- Joins an aluminium pump rotor to its motor magnet and lower ball bearing, in vacuum, at 90,000 rpm and up to 80 °C.
- Heights are from the bearing's lower face.
- Bearing: bore 5, height 5, with a 0.5 shim on top. The shaft bears down on the shim with 13 N of preload.
- Below the bearing: a nut 8 across with an M4 thread 7.2 deep clamps the inner ring.
- Motor magnet: a bonded sleeve, bore 8, outside 14, from 22 to 38.
- Rotor: bore 10 H6, from 42.25 to 66. It must stay tight and at its height.
- Safety bearing: bore 3, from 71.5 to 74.5, fixed. It must catch the shaft before the rotor's blades or magnets use up their 0.5 radial gap, and must not be touched in normal running.
- Motor power: 80 W.
- 1,500 a year.

Everything that spins is centred by this shaft, so its seats are turned and then ground. 17-4PH is strong and needs no plating in vacuum. Its drawback is that it expands less than the rotor, which loosens the rotor's fit as both warm.

- **Rotor seat:** 10.045 h5 in a 10 H6 bore is 0.028 to 0.045 mm tight. Warming by 60 °C costs 10 × 12.8e-6 × 60 = 0.008 mm. The rest is for the bore's growth at speed, to be proved by a spin test.
- **Collar:** 14 mm across and 4.25 thick. The rotor sits on its top, which sets the height, and the magnet sleeve stops against its underside.
- **Magnet seat:** 7.96 mm leaves 0.02 mm all round for adhesive.
- **Bearing end:** a 5 mm seat ends in a shoulder for the shim. A 3 mm neck below it lets the M4 thread run out, so the nut can reach the inner ring.
- **Tip:** 2.76 mm in a 3 mm bore leaves 0.12 mm, so it lands long before a blade does.
- **Corners:** the rotor, magnet and bearing seats each have an undercut at their shoulder. Without it, grinding would leave a radius there, about 0.2 mm, which would hold the rotor, the sleeve and the shim off their shoulders. The undercuts are 0.2 mm deep: 0.5 wide for the rotor and the magnet, but only 0.3 for the bearing. That leaves 0.2 mm of the bearing seat inside the 0.5 shim to centre it; with none, the shim could sit over 0.2 mm off centre and unbalance the rotor.

The part in build123d (millimetres):

```python
"""Turbo shaft. Heights here are from the pump's base: the bearing's lower face, the brief's zero, is at 44."""

from build123d import *

BEARING_Z = 44
BEARING_H = 5
SHIM_T = 0.5
DRAG_Z = 86
DRAG_GAP = 0.25
DRAG_T = 4
DISC_T = 1.6
DISC_ROOM = DISC_T + 2 * DRAG_GAP
DISC_Z = [DRAG_Z + DRAG_GAP + k * (DISC_ROOM + DRAG_T) for k in range(4)]
ROTOR_SEAT = (10 + 0.045) / 2
STEM_Z = 115.5
ROTOR_FLOOR = STEM_Z - 5.5
SLEEVE_Z, SLEEVE_L, SHOULDER_Z = 66, 16, BEARING_Z + BEARING_H + SHIM_T
SHAFT_LOWER = [(1.5, BEARING_Z - 6), (2, BEARING_Z - 5.5), (2, BEARING_Z + 0.5), (2.5, BEARING_Z + 0.5), (2.5, SHOULDER_Z), (3.98, SHOULDER_Z), (3.98, SLEEVE_Z + SLEEVE_L), (7, SLEEVE_Z + SLEEVE_L)]
SHAFT_UPPER = [(7, DISC_Z[0]), (ROTOR_SEAT, DISC_Z[0]), (ROTOR_SEAT, ROTOR_FLOOR - 1), (4.7, ROTOR_FLOOR), (3, STEM_Z - 1), (1.38, STEM_Z - 1), (1.38, STEM_Z + 2.5), (1.1, STEM_Z + 2.8)]  # the tip clears the safety bearing by 0.12
SHAFT_RELIEF = 1.5, BEARING_Z - 1.1, BEARING_Z + 0.5
SEAT_RELIEFS = [(2.3, SHOULDER_Z - 0.3, SHOULDER_Z), (3.78, SLEEVE_Z + SLEEVE_L - 0.5, SLEEVE_Z + SLEEVE_L), (ROTOR_SEAT - 0.2, DISC_Z[0], DISC_Z[0] + 0.5)]  # for grinding; the first is narrow, so that the seat still centres the shim


def half(points):
    """Half a section, (radius, height), to revolve."""
    return Face(Wire.make_polygon([(r, 0, z) for r, z in points]))


def groove(root, z0, z1):
    revolve(half([(root, z0), (root + 30, z0), (root + 30, z1), (root, z1)]), Axis.Z, mode=Mode.SUBTRACT)


with BuildPart() as shaft:
    revolve(half([(0, SHAFT_LOWER[0][1]), *SHAFT_LOWER, *SHAFT_UPPER, (0, SHAFT_UPPER[-1][1])]), Axis.Z)
    for cut in (SHAFT_RELIEF, *SEAT_RELIEFS):
        groove(*cut)

result = shaft.part
```
